In a toy robot with a wooden frame, this gear takes the drive from a motor pinion and turns the wheel axle five times slower.

- Pinion: 10 teeth, module 0.5, 20 degrees, profile shift +0.3, 8 mm long. It is 3.8 mm across its roots, and its flanks are cut back by 0.06 mm below the base circle to make room for this gear's tips.
- Centres: 15.2 mm nominal. The wooden frame may put them anywhere from 15.05 to 15.3, and the teeth must neither bind nor skip.
- Axle: plain 2.0 mm steel. The gear is pushed on by hand and must then hold 0.016 N m for the toy's life.
- It runs dry and open, up to 2,500 rpm.
- Nothing else comes within 18 mm of the axle's centre here.
- 100,000 a year.

Five to one on a 10-tooth pinion means 50 teeth. At module 0.5 and this volume they are best injection-moulded, and acetal runs dry.

Standard teeth leave little for a wooden frame to get wrong. I lengthen the tips to 1.2 modules, which makes the gear 26.2 mm across, so the teeth still overlap at wide centres. Roots 1.5 modules deep and teeth thinned by 0.12 mm keep it free at close ones.

The toothed disc is 1.5 mm thick. A tooth carries 15.9 / 12.5 = 1.3 N at stall, which is light for acetal. A 4.8 mm boss, 2.5 long on one side and 0.4 on the other, lengthens the bore to 4.4 mm and steadies the disc.

Three crush ribs, 0.2 mm wide on a 1.9 mm circle, do the gripping. I estimate a 70 N push, so about 70 N × 1 mm = 0.07 N m. Half of that after creep is still twice the need.

The part in CadQuery (millimetres):

```python
"""Driven gear."""

from math import acos, cos, degrees, pi, radians, sin, tan
import cadquery as cq

GRIP_BORE = 1.9
GRIP_ROOT_D = 2.05
GRIP_RIB_W = 0.2
GEAR_RIBS = 3
LEAD_IN = 0.3
MODULE, PRESSURE_ANGLE, ROOT_ROUND = 0.5, 20, 0.15
GEAR_ADDENDUM, DEDENDUM = 1.2, 1.5  # in modules
GEAR_THINNING = 0.12
BOSS_FILLET = 0.3
GEAR_TEETH = 50
GEAR_T = 1.5
GEAR_BOSS_D, GEAR_BOSS_L, GEAR_NOSE_L = 4.8, 2.5, 0.4


def polar(r, angle):
    return r * cos(radians(angle)), r * sin(radians(angle))


def toothed_outline(teeth, addendum=1.0, dedendum=1.25, thinning=0.0):
    """Involute teeth, the first on +X."""
    pitch_r = MODULE * teeth / 2
    base_r = pitch_r * cos(radians(PRESSURE_ANGLE))
    tip_r, root_r = pitch_r + MODULE * addendum, pitch_r - MODULE * dedendum
    thickness = MODULE * pi / 2 - thinning
    involute = lambda r: tan(acos(base_r / r)) - acos(base_r / r)
    half_angle = lambda r: degrees(thickness / 2 / pitch_r + involute(pitch_r) - involute(r))
    foot_r = root_r + ROOT_ROUND
    flank_r = (foot_r + tip_r) / 2
    step = 360 / teeth
    outline = cq.Workplane("XY").moveTo(*polar(foot_r, -half_angle(foot_r)))
    for k in range(teeth):
        mid = 360 * k / teeth
        flank = lambda r, side: polar(r, mid + side * half_angle(r))
        outline = (
            outline.threePointArc(flank(flank_r, -1), flank(tip_r, -1))
            .threePointArc(polar(tip_r, mid), flank(tip_r, 1))
            .threePointArc(flank(flank_r, 1), flank(foot_r, 1))
            .threePointArc(polar(root_r, mid + step / 2), polar(foot_r, mid + step - half_angle(foot_r)))
        )
    return outline.close()


def press_bore(bottom, top, ribs=GEAR_RIBS):
    """The bore that grips a 2 mm shaft by its crush ribs, with a lead-in at each mouth."""
    r = GRIP_BORE / 2
    base = cq.Workplane("XY", origin=(0, 0, bottom))
    grooves = base.circle(GRIP_ROOT_D / 2).extrude(top - bottom)
    rib_bars = base.polarArray(r, 0, 360, ribs).rect(r, GRIP_RIB_W).extrude(top - bottom)
    core = (
        cq.Workplane("XZ")
        .polyline([(0, bottom), (r + LEAD_IN, bottom), (r, bottom + LEAD_IN), (r, top - LEAD_IN), (r + LEAD_IN, top), (0, top)])
        .close()
        .revolve(360, (0, 0, 0), (0, 1, 0))
    )
    return grooves.cut(rib_bars).union(core)


teeth = toothed_outline(GEAR_TEETH, addendum=GEAR_ADDENDUM, dedendum=DEDENDUM, thinning=GEAR_THINNING)
bore = press_bore(-GEAR_NOSE_L, GEAR_T + GEAR_BOSS_L)
boss = cq.Workplane("XY", origin=(0, 0, GEAR_T)).circle(GEAR_BOSS_D / 2).extrude(GEAR_BOSS_L, taper=1)
nose = cq.Workplane("XY").circle(GEAR_BOSS_D / 2).extrude(-GEAR_NOSE_L)
gear = (
    teeth.extrude(GEAR_T)
    .union(boss)
    .faces("%CONE").edges("<Z").fillet(BOSS_FILLET)
    .union(nose)
    .cut(bore)
)

result = gear
```
